- Joins two folding propeller blades to a small outrunner motor; four per craft, 200,000 a year.
- Datum: the motor bell's flat top, z 0, shaft axis at the centre.
- Bell: 19.5 mm across, M1.6 threads at 4.5 mm either side of the axis; the 2 mm shaft stands 0.9 mm proud.
- Blades: each has an eye 6.9 mm across with a 3.6 mm bore, and must swing freely about the thread's axis. The seat under the screw's head is 2.95 mm thick.
- Screws: M1.6 × 6 with a 4.5 mm head, one per blade, changed by the user.
- Speed up to 12,600 rpm. A blade is about 1 g, centred 30 mm out, so it pulls with about 50 N.
- Outdoors, 0 to 40 °C.

Each blade pulls 50 N sideways on whatever it turns on, and its screw must not clamp it. So the blade turns on a moulded post, and the screw passes through the post into the bell. One screw then holds both blade and hub.

The posts are 3.4 mm across at the top and rise 3.2 mm above the plate. The blade's seat is 2.95 mm, which leaves it 0.25 mm free under the head. The pull acts about 2 mm up. On the 3.8 mm³ of section modulus at the hollow post's root that is 26 MPa, so I take nylon with 30% glass instead of ABS.

The plate is 1.1 mm thick, 7 mm wide and round about each post, so it supports the whole eye. A 2.1 mm hole sits over the shaft's end and centres the hub. A short rib crosses the middle. The piece is moulded with core pins for the three holes and no side actions.

CAD program (FreeCAD, mm):

```python
"""Propeller hub."""

from math import radians, tan

import FreeCAD as App
import Part
from FreeCAD import Vector

DRAFT = 1
SIDES = (1, -1)  # the two posts, toward +y and -y
SHAFT = 2
PIVOT_R = 4.5
HUB_PLATE = 1.1
HUB_POST = 3.4
HUB_HIGH = 4.3
EYE_D = 7


def lean(height, angle=DRAFT):
    return abs(height) * tan(radians(angle))


def peg(x, y, d, root, tip, draft=0.6):
    """A boss or a core pin along z: d across at its tip, wider toward its root."""
    high = tip - root
    return Part.makeCone(d / 2 + lean(high, draft), d / 2, high, Vector(x, y, root))


def rib(x0, x1, y0, y1, root, tip, draft=DRAFT):
    """A drafted block with these sizes at its tip."""
    rings = []
    for z, g in ((root, lean(tip - root, draft)), (tip, 0)):
        rings.append(Part.makePolygon([
            Vector(x0 - g, y0 - g, z),
            Vector(x1 + g, y0 - g, z),
            Vector(x1 + g, y1 + g, z),
            Vector(x0 - g, y1 + g, z),
            Vector(x0 - g, y0 - g, z),
        ]))
    return Part.makeLoft(rings, True, True)


r = EYE_D / 2
slot = Part.Wire([
    Part.LineSegment(Vector(r, -PIVOT_R, 0), Vector(r, PIVOT_R, 0)).toShape(),
    Part.Arc(Vector(r, PIVOT_R, 0), Vector(0, PIVOT_R + r, 0), Vector(-r, PIVOT_R, 0)).toShape(),
    Part.LineSegment(Vector(-r, PIVOT_R, 0), Vector(-r, -PIVOT_R, 0)).toShape(),
    Part.Arc(Vector(-r, -PIVOT_R, 0), Vector(0, -PIVOT_R - r, 0), Vector(r, -PIVOT_R, 0)).toShape(),
])
hub = Part.Face(slot).extrude(Vector(0, 0, HUB_PLATE))
posts = [peg(0, s * PIVOT_R, HUB_POST, HUB_PLATE, HUB_HIGH) for s in SIDES]
hub = hub.multiFuse(posts + [rib(-3.2, 3.2, -0.6, 0.6, HUB_PLATE, HUB_HIGH + 0.6)]).removeSplitter()

hub = hub.cut(Part.makeCylinder((SHAFT + 0.1) / 2, HUB_PLATE))
for s in SIDES:
    hub = hub.cut(peg(0, s * PIVOT_R, 1.7, 0, HUB_HIGH, 0.5))

result = hub
Part.show(result)
```
